- Stiffens one of four steel hangers that carry a bag-forming collar below a gantry beam.
- Datum: underside of the hanger's top plate.
- Neighbours: two upright cheeks, each 5 thick and 55 deep, with 135 mm between their inner faces. They run straight down from the datum, for 245 mm at the edge toward the collar and 230 mm at the other, and from there turn in to the collar's flared wall.
- Loads on each hanger: a quarter of the 71 kg collar; and 125 N along the beam, 475 mm below the datum, when a 50 kg bag leans on the collar's end wall.
- The collar is a welded steel assembly, coated as a whole.
- Yearly quantity: 100.

The cheeks carry the weight easily, but they are thin in the direction of the beam. A push that way would bend them like two rulers. A plate between them turns the pair into one deep section.

With 5 mm thickness and 135 mm width, the web alone has a section modulus of 15,200 mm³. The push makes 125 x 0.475 = 59 N m, which gives 4 MPa. Thinner sheet would carry this too; 5 mm matches the cheeks, so both come from the same plate and weld alike.

It runs from the top plate down 240 mm and lies near the cheeks' edge toward the collar, and ends 5 mm above the point where that edge turns in. Hardly any of their straight part is left unsupported, and the web stays clear of the sloping wall.

The piece stays a plain rectangle in S235, without holes or folds. It is laser cut beside the other hanger parts.

The part in FreeCAD (millimetres):

```python
"""Hanger web, drawn flat: y = 0 is its top edge, at the top plate's underside, and -y runs down."""

import FreeCAD as App
import Part
from FreeCAD import Vector

SIDE_H = 160
SIDE_Z = 2290
SIDE_UNDER = SIDE_Z - SIDE_H / 2
HANGER_SPAN = 140
HANGER_T = 5
HANGER_TOP_T = 10
HANGER_KNEE = 1970

HANGER_WEB_H = SIDE_UNDER - HANGER_TOP_T - HANGER_KNEE + 10


def make_hanger_web():
    width = HANGER_SPAN - HANGER_T
    return Part.makeBox(width, HANGER_WEB_H, HANGER_T, Vector(-width / 2, -HANGER_WEB_H, 0))


result = make_hanger_web()
Part.show(result)
```
